When a 1.6 kg roof crawler falls, its safety line pulls on an M5 eye with a 12 mm shank, an 11 mm collar and a ring centred 11 mm from the face it is bolted to: first 250 N upward, then 420 N straight to the rear. Design the piece that carries this eye in the middle of the crawler's tail and passes the pull to four M3 screws, which come down through a flat plastic deck at 55.5 and 71.5 mm either side of the middle, in one line across. There is 154 mm of flat deck between the fillets of two ribs, 7 mm ahead of the screw line to a cover, and 22 mm from deck to glass; 30 a year are needed.

The eye must point astern while the screws stand upright, so the piece needs two faces at a right angle. Stock aluminium angle, 15 x 15 x 3, has them already: it is sawn to 152 mm and drilled in a jig, with no bending or welding.

One leg lies flat under the deck, so the upward jerk presses its heel against the plastic. The ring stands 11 mm behind the heel, so the jerk also puts 250 x 11 / 9 = 306 N on the four screws together; the rearward pull, 9 mm below the deck, puts 420 N on them. The other leg hangs down at the rear and takes the eye. Both rows of holes are 9 mm from the heel. That leaves 6 mm from the inner face to each hole, enough for an M3 or M5 nut, and keeps the eye's collar on the leg.

At 420 N between the inner screws, M = 420 x 111 / 4 = 11,700 N mm. At the eye's hole that is about 80 MPa, well under what 6061-T6 bears, with room left for the skew bending of an angle.

The part in build123d (millimetres):

```python
"""Anchor bar. Stock angle, drawn upside down: the face at z = 0 lies against the deck and z points to the glass; y points ahead from the heel, and x = 0 is the crawler's middle."""

from build123d import *

LEFT, RIGHT = SIDES = (-1, 1)
M3_CLEAR = 3.4
M5_CLEAR = 5.3
GEARHEAD_L = 20.5
MOTOR_X = 98.5  # from the crawler's middle to the face of either drive motor's gearhead
CLAMP_L = 29
CLAMP_BACK = GEARHEAD_L + CLAMP_L / 2  # from that face back to the middle of the motor's clamp, whose front foot screws also hold this bar
FOOT_X = 8
CLAMP_X = MOTOR_X - CLAMP_BACK
ANGLE_L, ANGLE_W, ANGLE_T, ANGLE_GAUGE = 152, 15, 3, 9  # ANGLE_GAUGE: the holes in both legs, from the heel
ANGLE_HOLES = [s * CLAMP_X + i * FOOT_X for s in SIDES for i in SIDES]

with BuildPart() as bar:
    with BuildSketch(Plane.YZ):
        Rectangle(ANGLE_W, ANGLE_T, align=(Align.MIN, Align.MIN))
        Rectangle(ANGLE_T, ANGLE_W, align=(Align.MIN, Align.MIN))
    extrude(amount=ANGLE_L / 2, both=True)
    with Locations(*[(x, ANGLE_GAUGE, ANGLE_T) for x in ANGLE_HOLES]):
        Hole(M3_CLEAR / 2, ANGLE_T)
    with Locations(Location((0, 0, ANGLE_GAUGE), (90, 0, 0))):
        Hole(M5_CLEAR / 2, ANGLE_T)

result = bar.part
```
